A drummer sets the snare tension with this, by finger and thumb, between songs and in poor light.

Datum: the upper face of the slide on which it turns. From there a 5 mm bolt with a knurled end stands up 10 mm. The knob must turn the bolt and carry its pull, up to 210 N, down onto the slide. When fitted, the knob must leave the bolt's end play as it is, so the 10 mm must be exact.

The slide sits in a case. The knob reaches it through an opening 9.9 mm wide at the bolt's axis. With the snares on, the case ends 4.2 mm above the datum; with them off, the slide sinks and the case ends at 15.5 mm. The case's base plate, which starts 6.2 mm inboard of the axis, ends 0.5 mm higher than that in both positions.

A lever lies flat 13.8 mm outboard of the axis, and the drum's wall is 23 mm inboard. Allow for a 100 N knock from the side, and for sweat. 3,000 a year.

With the snares off, the case comes up to 15.5 mm and its base plate, which the grip overhangs, to 16 mm, so the grip can't start lower. A neck 17 mm long keeps it 1 mm clear. The neck is 9 mm across, to pass the 9.9 mm opening. If the knob is knocked, the neck leans on the opening's side, which spares the bolt.

The grip is 18 mm across and 10 high, with a 3 mm dome. That leaves fingertips 4.8 mm to the lever. Its rim is knurled.

The bolt's end is pressed into a blind hole, 4.95 mm across and 10 deep. The bolt bottoms there, so the hole's depth sets the end play, not the fitter. The press carries the pull: 210 / (π x 5 x 10) = 1.3 MPa, to be proved on samples.

All of it is round, so it is turned from brass bar, C360, which cuts fast and takes chrome well.

CAD program (OpenSCAD, mm):

```openscad
// Knob.

$fn = 96;

KNOB_D = 18;
KNOB_H = 10;
KNOB_DOME = 3;
NECK_D = 9;
NECK_H = 17;
BOLT_GRIP = 10;
KNOB_HOLE = 4.95;

eps = 0.01;

// The rim is knurled, and drawn plain
top = NECK_H + KNOB_H;
dome_w = KNOB_D / 2 - 1;
dome_r = (dome_w^2 + KNOB_DOME^2) / (2 * KNOB_DOME);
dome_angle = asin(dome_w / dome_r);
dome_steps = 16;

module knob() {
    difference() {
        rotate_extrude()
            polygon(concat(
                [
                    [0, 0],
                    [NECK_D / 2, 0],
                    [NECK_D / 2, NECK_H],
                    [KNOB_D / 2 - 1, NECK_H],
                    [KNOB_D / 2, NECK_H + 1],
                    [KNOB_D / 2, top - 1],
                ],
                [
                    for (i = [dome_steps : -1 : 0])
                        let (a = dome_angle * i / dome_steps)
                        [dome_r * sin(a), top + KNOB_DOME - dome_r * (1 - cos(a))]
                ]
            ));

        // the bolt bottoms here, which leaves it its end play in the slide
        translate([0, 0, -eps])
            cylinder(d = KNOB_HOLE, h = BOLT_GRIP + eps);
    }
}

knob();
```
